This housing turns on a robot arm's base and carries the drive unit that lifts the arm.

- Datum: where the vertical and the level joint axes cross. z runs level toward the upper arm, x down.
- Below: a Ø99.96 spigot, 16 long, with its shoulder at x 91. Twelve radial M4 countersunk screws at x 83, every 30°; a 3 mm radial pin at x 87.5, midway between two. An O-ring in the spigot, at x 78, seals against the housing's bore. A 0.8 mm strip, Ø112 outside, hides the heads.
- Drive unit, inserted from the arm's side: Ø102 flange rests at z 34; twelve M4 on Ø94, in steps of 22.5° from x that skip 0°, 90°, 180° and 270°, where the unit's own four screws end; 3 mm dowel on the same circle at 191.25°. Its Ø85 body points back; circuit boards at z −25 and −33 and a release button at −45 must be reachable.
- The upper arm, Ø117, turns from z 71.8 on, over a felt ring.
- Loads: up to 336 N m about either axis.
- Dust and splashes; 150 a year, with tooling of about €4,000.

The two axes meet at a right angle, so the housing is a bent shell, which a sand core hollows in one piece. A356 with 4 mm walls keeps it light; only seats and holes are machined.

A 10 mm web carries the drive unit, with a Ø85 bore for its body and M4 threads through the full thickness. The neck is a sleeve 5.4 mm thick, bored to Ø100. Under 336 N m about the vertical axis each of its twelve screws takes 336 / (0.05 × 12) = 560 N. About the level axis the outermost take up to twice that, 1,120 N; an M4 of class 8.8 shears at about 4 kN. A slot 3.1 wide and 5.5 deep slides over the pin and clocks the housing before the screws go in.

The rear corner is cut away behind z −20, so both boards stand clear of the casting and a hand reaches plugs and button. Four lugs inside the wall take M3 screws for a separate cover. The mouth ends at z 71, which leaves a 0.8 mm seam to squeeze the felt.

The model, in CadQuery:

```python
"""Shoulder."""

import math
import cadquery as cq

COVER_PITCH = 0.5
CLEARANCE = 4.5  # M4
COUNTERBORE = 6  # M3
SUNK_HEAD = 2.24  # ISO 10642, times the thread
SUNK_BY = 0.3
PILOT = 1.5  # depth of the centring steps
DOWEL, DOWEL_LENGTH = 3, 6
BULKHEAD_T = 10

# the module that the housing holds
OD, PCD, SCREW, BOLTS, CAN = 102, 94, 4, 16, 85

CAST_WALL = 4
CAST_FILLET = 2
CORED_UNDER = 4
COVER_CORNER = 5
COVER_SCREW = 3
LUG_W = 9
LUG_H = 15
BAND_SEAT = 0.6
PIN_SLOT_W, PIN_SLOT_DEPTH = 3.1, 5.5  # a pin in each spigot clocks the neck
NECK_R, NECK_W, SPIGOT, NECK_SCREW, NECK_SCREWS, NECK_SCREW_AT = 56, 17, 100, 4, 12, 8

MOUTH_R, MOUTH_Z, NECK_X = 58.5, 71, 74
BACK, TOP, SIDE, SQUARE, FULL = 62, 57.5, 59, 0.18, 0.06
COVER_Z, COVER_X = -20, 66
COVER_SCREWS = [(-29, 37), (-29, -37), (34, 36), (34, -36)]
MOUNT_Z = 34
WEB_LOW, WEB_HIGH, SEAT = MOUNT_Z - BULKHEAD_T, MOUNT_Z + PILOT, OD + 1


def oval(inner, outer, side, full):
    """One section of a shell, from a point inside the bend to a point outside it."""
    inner, outer = cq.Vector(inner[0], 0, inner[1]), cq.Vector(outer[0], 0, outer[1])

    def point(k):
        t = math.tau * k / 24
        swell = 1 + full * math.sin(2 * t) ** 2 * (1 - math.cos(t)) / 2
        return (inner + outer) * 0.5 + ((inner - outer) * (0.5 * math.cos(t)) + cq.Vector(0, side * math.sin(t), 0)) * swell

    def way(k):
        return (point(k + 0.01) - point(k - 0.01)) * 50

    return cq.Wire.assembleEdges([
        cq.Edge.makeSpline([point(k + i) for i in range(9)], tangents=[way(k), way(k + 8)], parameters=list(range(9)), scale=False)
        for k in (0, 8, 16)
    ])


def skin(wall=0):
    """The housing's outer body, lofted from the neck round the bend to the mouth; with a wall, the room inside it."""
    mouth, neck, back, top, side = (r - wall for r in (MOUTH_R, NECK_R, BACK, TOP, SIDE))
    arc, past, steps = (back + top) * math.pi / 4, (1 if wall else 0), 20
    sections = []
    for k in range(steps + 1):
        run, turn = (NECK_X + arc + MOUTH_Z) * k / steps, math.pi / 2 * k / steps
        if run < NECK_X:
            u = run / NECK_X
            e = u * (2 - u)
            outer, wide = (NECK_X - run, -neck - (back - neck) * e), neck + (side - neck) * e
        elif run < NECK_X + arc:
            a = (run - NECK_X) / arc * math.pi / 2
            e, swell = 1, 1 + SQUARE * math.sin(2 * a) ** 2
            outer, wide = (-top * swell * math.sin(a), -back * swell * math.cos(a)), side
        else:
            z = run - NECK_X - arc
            u = 1 - z / MOUTH_Z
            e = u * u * (3 - 2 * u)
            outer, wide = (-mouth - (top - mouth) * e, z), mouth + (side - mouth) * e
        inner = (NECK_X - (NECK_X - mouth) * math.sin(turn), MOUTH_Z - (MOUTH_Z - neck) * math.cos(turn))
        dx, dz = past * (k == 0), past * (k == steps)
        sections.append(oval((inner[0] + dx, inner[1] + dz), (outer[0] + dx, outer[1] + dz), wide, FULL * e * e))
    return cq.Workplane(obj=cq.Solid.makeLoft(sections))


def is_root(e, z):
    """The curves where the bulkhead's face at that height meets the wall."""
    if e.geomType() == "LINE" or any(abs(e.positionAt(t).z - z) >= 0.001 for t in (0, 0.5, 1)):
        return False
    middle = e.positionAt(0.5)
    return math.hypot(middle.x, middle.y) > CAN / 2


def housing_room():
    """The cored inside of the housing, which leaves its bulkhead and the lugs for the cover's screws."""
    web = (
        cq.Workplane("XY", origin=(0, 0, WEB_LOW))
        .moveTo(NECK_X - 4 - 100, 0).rect(200, 200)
        .moveTo(0, 0).circle((CAN - CORED_UNDER) / 2)
        .extrude(WEB_HIGH - WEB_LOW)
    )
    room = skin(CAST_WALL).cut(web)
    for z in (WEB_LOW, WEB_HIGH):
        room = room.edges().filter(lambda e: is_root(e, z)).fillet(CAST_FILLET)
    lugs = (
        cq.Workplane("XY", origin=(0, 0, COVER_Z - 4))
        .pushPoints([(x, y + math.copysign(20, y)) for x, y in COVER_SCREWS])
        .slot2D(40 + LUG_W, LUG_W, 90)
        .extrude(LUG_H + 4)
    )
    return room.cut(lugs)


def hole(steps, countersink=0, through=False):
    """What one hole takes away, down from z = 0 in steps of diameter and depth."""
    points, top = [(0, 0.2)], 0.2
    if countersink:
        points.append((countersink / 2 + top, top))
        top = (steps[0][0] - countersink) / 2
    for d, depth in steps:
        points += [(d / 2, top), (d / 2, -depth)]
        top = -depth
    points.append((0, top - (0 if through else 0.3 * steps[-1][0])))
    return cq.Workplane("XZ").polyline(points).close().revolve(360, (0, 0, 0), (0, 1, 0)).val()


def circle_of(pcd, angles):
    """Places on a bolt circle."""
    return [(pcd / 2 * math.cos(math.radians(a)), pcd / 2 * math.sin(math.radians(a))) for a in angles]


def drilled(plane, places, tool):
    return plane.pushPoints(places).eachpoint(lambda loc: tool.moved(loc), True)


# all that lies behind the cover's seam
cover_zone = (
    cq.Workplane("XY")
    .box(200, 200, 80)
    .translate((COVER_X - 100, 0, COVER_Z - 40))
    .edges("|Y and >X and >Z")
    .fillet(COVER_CORNER)
)

housing = skin().cut(housing_room()).cut(cover_zone)

# the end face of the housing's neck; its z points into the housing
neck_end = cq.Plane(origin=(NECK_X + NECK_W, 0, 0), xDir=(0, 0, 1), normal=(-1, 0, 0))
sleeve_r = NECK_R - BAND_SEAT
sleeve = (
    cq.Workplane(neck_end)
    .circle(sleeve_r)
    .circle(SPIGOT / 2)
    .extrude(NECK_W)
    .faces(">X").edges(cq.selectors.RadiusNthSelector(0)).chamfer(0.6)
    .faces(">X").edges(cq.selectors.RadiusNthSelector(-1)).chamfer(0.3)
)
pin_slot = (
    cq.Workplane(neck_end)
    .polarArray(NECK_R - 3, 180 / NECK_SCREWS, 360, 1)
    .box(10, PIN_SLOT_W, 2 * PIN_SLOT_DEPTH)
)
housing = housing.union(sleeve).cut(pin_slot)

seat = (
    cq.Workplane("XZ")
    .polyline([
        (0, WEB_LOW - 1), (CAN / 2, WEB_LOW - 1), (CAN / 2, MOUNT_Z - 0.5), (CAN / 2 + 0.5, MOUNT_Z), (SEAT / 2, MOUNT_Z),
        (SEAT / 2, WEB_HIGH), (SEAT / 2 + 0.1, WEB_HIGH + 0.1), (0, WEB_HIGH + 0.1),
    ])
    .close()
    .revolve(360, (0, 0, 0), (0, 1, 0))
)
housing = housing.cut(seat)

# the cover's screws
cover_hole = hole([(COUNTERBORE, PILOT), (COVER_SCREW, 9), (COVER_SCREW - COVER_PITCH, 9 + 3 * COVER_PITCH)])
cover_hole = cover_hole.rotate((0, 0, 0), (1, 0, 0), 180)
housing = housing.cut(drilled(cq.Workplane("XY", origin=(0, 0, COVER_Z)), COVER_SCREWS, cover_hole))

# four screws hold a module together; the other screws of the same circle hold it in its housing
tie_angles = [0, 90, 180, 270]
mount_angles = [k * 360 / BOLTS for k in range(BOLTS) if k * 360 / BOLTS not in tie_angles]
mount = cq.Workplane("XY", origin=(0, 0, MOUNT_Z))
dowel_depth = DOWEL_LENGTH / 2 + 0.3
housing = (
    housing
    .cut(drilled(mount, circle_of(PCD, mount_angles), hole([(SCREW, BULKHEAD_T + 0.3)], through=True)))
    .cut(drilled(mount, circle_of(PCD, [180 + 180 / BOLTS]), hole([(DOWEL, dowel_depth), (DOWEL - 0.2, dowel_depth + 0.6)])))
    .cut(drilled(mount, circle_of(PCD, tie_angles), hole([(CLEARANCE, 1)])))
)

# the neck's countersunk screws
neck_hole = hole([(CLEARANCE, sleeve_r - SPIGOT / 2 + 0.3)], countersink=SUNK_HEAD * NECK_SCREW + 2 * SUNK_BY, through=True)
neck_hole = neck_hole.rotate((0, 0, 0), (0, 1, 0), 90)
neck_holes = (
    cq.Workplane(neck_end)
    .workplane(offset=NECK_SCREW_AT)
    .polarArray(sleeve_r, 0, 360, NECK_SCREWS)
    .eachpoint(lambda loc: neck_hole.moved(loc), True)
)
result = housing.cut(neck_holes)
```
